Four uprights in a hospital disinfection robot hold the equipment deck level, 148 mm above the base plate, next to wheel guides built to that same height. Each stands 112 mm to the side and 132 mm fore or aft of the robot's centre, between a 6 mm base plate with a 2 mm tray flange under it and a 3 mm deck, all with a 5.5 mm hole on the upright's axis. A push on the robot's head puts up to 320 N on one upright, in tension or compression; the joints must come apart from above and below for repair, and 100 uprights are needed a year.

Only the length and the two end threads matter here, so I saw the post from stock 20 × 20 mm slotted aluminium profile. Its section is about 186 mm², and 320 N gives under 2 MPa. The square end also gives the deck a broad foot.

The profile's 4.2 mm core hole is the right size for an M5 tap, so no drilling on centre is needed. I tap 16 mm deep at both ends. An M5 × 16 screw from above passes the 3 mm deck and enters 13 mm. An M5 × 20 from below passes 8 mm of plate and flange and enters 12. At 320 N the screw itself sees about 23 MPa.

The length is 148 mm, cut square, because a post that differs from the wheel guides beside it would bend the deck when the screws are tightened. The slots stay unused.

CAD program (build123d, mm):

```python
"""Lower post."""

from build123d import *

POST_CORE, POST_THREAD = 4.2, 16  # 20 x 20 slot 6 profile
LOWER_POST = 148
UP = (Align.CENTER, Align.CENTER, Align.MIN)
POST_FLANK = [(10, 10), (3.1, 10), (3.1, 8.2), (5.5, 8.2), (5.5, 6.6), (3, 4.1), (-3, 4.1), (-5.5, 6.6), (-5.5, 8.2), (-3.1, 8.2), (-3.1, 10)]
POST_OUTLINE = [(x * c - y * s, x * s + y * c) for c, s in ((1, 0), (0, 1), (-1, 0), (0, -1)) for x, y in POST_FLANK]
length = LOWER_POST

with BuildPart() as post:
    with BuildSketch():
        Polygon(*POST_OUTLINE, align=None)
        Circle(POST_CORE / 2, mode=Mode.SUBTRACT)
    extrude(amount=length)
    with Locations((0, 0, 0), (0, 0, length - POST_THREAD)):
        Cylinder(2.5, POST_THREAD, align=UP, mode=Mode.SUBTRACT)

result = post.part
```
